Design a branch for a six-way high-vacuum cross, whose three axes meet at right angles at one centre; 400 are needed a year. Measured from that centre, its outer end seats on a flange shoulder at 154 mm, inside a socket 152.9 mm across and 6 mm deep, with a 148.2 mm bore beyond the shoulder. At the inner end it joins four neighbouring branches at right angles to it, each 152.4 mm outside and 148.2 mm inside, which end on 45° planes through the centre. The joints are permanent and gas-tight, and all bores must stay fully open. It sees vacuum inside and 1 bar outside, bakes at 150 °C, and may be the branch that the cross is clamped by, which carries 56 N m of bending and 500 N along its axis.

Matching the neighbours edge to edge calls for the same section, so the leg is 304L tube, 152.4 mm outside with a 2.1 mm wall. The low-carbon steel can be welded and baked bare.

Four 45° planes cut the inner end into four points. The leg is 101.6 mm long at the points and 77.8 mm along the outside at the valleys. Each cut lies on the plane where a neighbour ends, so nothing projects into any bore.

The outer end is faced square and serves as the datum. The tube stands on it while all four mitres are milled from one zero, giving flat edges that touch across the whole wall for a full-penetration weld. A 0.5 mm outside bevel leads the end into the socket, with 0.25 mm clearance a side.

Air pressure gives a hoop stress of 0.1 x 76.2 / 2.1 = 3.6 MPa. As the clamped branch, the full tube sees 56,000 / (π x 75.15² x 2.1) = 1.5 MPa from bending and, with up to 0.1 x π x 76.2² = 1,824 N of air load added to the 500 N, 2,324 / 992 = 2.3 MPa along its axis. The mitre seams are the weaker place and need testing.

The model, in FreeCAD:

```python
"""Leg. Tube with its flange end on z = 0 and four 45 degree mitres that aim at the cross's centre."""

import FreeCAD as App
import Part
from FreeCAD import Vector

CENTRE_TO_FACE = 160
TUBE_D = 152.4
WALL = 2.1  # stock size for 0.083 inch
BORE_D = TUBE_D - 2 * WALL
END_BEVEL = 0.5  # lead-in to the flange's socket
FACE_TO_TUBE = 6
CENTRE_TO_END = CENTRE_TO_FACE - FACE_TO_TUBE

leg = Part.makeCylinder(TUBE_D / 2, CENTRE_TO_END)
end_edges = [e for e in leg.Edges if abs(e.CenterOfMass.z) < 0.001]
leg = leg.makeChamfer(END_BEVEL, end_edges)
leg = leg.cut(Part.makeCylinder(BORE_D / 2, CENTRE_TO_END))

profile = Part.makePolygon([
    Vector(-CENTRE_TO_END, -TUBE_D, 0),
    Vector(CENTRE_TO_END, -TUBE_D, 0),
    Vector(0, -TUBE_D, CENTRE_TO_END),
    Vector(-CENTRE_TO_END, -TUBE_D, 0),
])
roof = Part.Face(profile).extrude(Vector(0, 2 * TUBE_D, 0))
for angle in (0, 90):
    leg = leg.common(roof.rotated(Vector(0, 0, 0), Vector(0, 0, 1), angle))

result = leg
Part.show(result)
```
